At the far end of a linear stage, a ball screw's plain 10 mm journal needs support across its axis only; it must stay free to slide as the stage warms. This part gives that support and is also the carriage's end stop.

Datum: the screw's axis and the base's end face. The base is 42 wide and reaches from 42 to 18 below the axis. It has M4 threads 33 apart, 32 below the axis, and 3 mm dowels standing 4 out, 35 apart, 38.5 below. The journal reaches 7 beyond the end face. Its bearing is bought: 10 × 22 × 6, with extra internal play for a tight outer ring.

The carriage can press on the part with 1,130 N, as high as the axis. Loads overhang the carriage, so keep below 15 above the axis. We build 5,000 a year for indoor use.

The 6 mm bearing and a 2 mm shoulder behind it make the plate 8 thick, and the stop load allows that. Pressed at axis height, the plate bends about its screws, 32 mm lower. Through the counterbored screw holes an 8 mm plate sees about 120 MPa, well within 6061-T6, so I mill it from 8 mm flat bar.

It is 42 wide, like the base, and 56 high, which puts its top 14 above the axis.

The bearing seat is cut from the face toward the base, 6 deep, so the bearing lies flush with the stop face. The seat is 21.99 mm, a light press. Behind it a 16 mm opening leaves a 3 mm shoulder for the outer ring and gives the journal's end room.

The dowel holes are 3.1 mm for 3 mm pins. That lets the plate find its place from the screw before it is tightened. The M4 heads are sunk 4.3 in the outer face.

The model, in build123d:

```python
"""End plate."""

from build123d import *

AXIS_Z = 42
WIDTH = 42  # base, support block, end plate and carriage
EDGE = 0.3  # broken edges and lead-ins
CLEARANCE = {2.5: 2.9, 3: 3.4, 4: 4.5}
COUNTERBORE = {2.5: 5, 3: 6, 4: 7.5}
PORT_PITCH, PORT_Z = 33, 10  # core holes that the plates are screwed to
DOWEL_D = 3
DOWEL_PITCH = 35
DOWEL_Z = 3.5
DOWEL_IN_PLATE = 4.5
DOWEL_PLAY = 0.1
PLATE_T = 8
PLATE_CORNER_R = 1
PLATE_SINK = 4.3  # counterbores of the M4 heads
END_PLATE_H = 56
BEARING = (10, 22, 6, 13.8)  # 6900, with C3 play because its outer ring sits tight
BEARING_SEAT = BEARING[1] - 0.01  # the middle of M7
BEARING_OPENING = 16
DOWN = (Align.CENTER, Align.CENTER, Align.MAX)
ON_Y = (Align.CENTER, Align.MIN)


def pair(pitch, y=0.0):
    return [(-pitch / 2, y), (pitch / 2, y)]


def facing_back(z=0.0):
    """The plane across the screw at z that looks toward the base."""
    return Plane((0, 0, z), x_dir=(-1, 0, 0), z_dir=(0, 0, -1))


def bore(d, depth, edge=EDGE):
    """A flat-bottomed bore with a lead-in, as a tool that goes down from z = 0."""
    with BuildPart(mode=Mode.PRIVATE) as tool:
        Cylinder(d / 2, depth, align=DOWN)
        Cone(d / 2, d / 2 + edge, edge, align=DOWN)
    return tool.part


def plate_outline(width, height, top_r):
    """A plate that stands on the floor, round the screw's axis."""
    with BuildSketch(mode=Mode.PRIVATE) as outline:
        with Locations((0, -AXIS_Z)):
            Rectangle(width, height, align=ON_Y)
        fillet(outline.vertices().group_by(Axis.Y)[0], PLATE_CORNER_R)
        fillet(outline.vertices().group_by(Axis.Y)[-1], top_r)
    return outline.sketch


PORTS = pair(PORT_PITCH, PORT_Z - AXIS_Z)
DOWELS = pair(DOWEL_PITCH, DOWEL_Z - AXIS_Z)

with BuildPart() as plate:
    extrude(plate_outline(WIDTH, END_PLATE_H, PLATE_CORNER_R), PLATE_T, dir=(0, 0, 1))
    chamfer(plate.edges().filter_by(Plane.XY), EDGE)
    with Locations(facing_back()):
        add(bore(BEARING_SEAT, BEARING[2]), mode=Mode.SUBTRACT)  # seat of a 6900 bearing
        Hole(BEARING_OPENING / 2)
        with Locations(*DOWELS):
            add(bore(DOWEL_D + DOWEL_PLAY, DOWEL_IN_PLATE), mode=Mode.SUBTRACT)
    with Locations(Plane.XY.offset(PLATE_T)):
        with Locations(*PORTS):
            CounterBoreHole(CLEARANCE[4] / 2, COUNTERBORE[4] / 2, PLATE_SINK)

result = plate.part
```
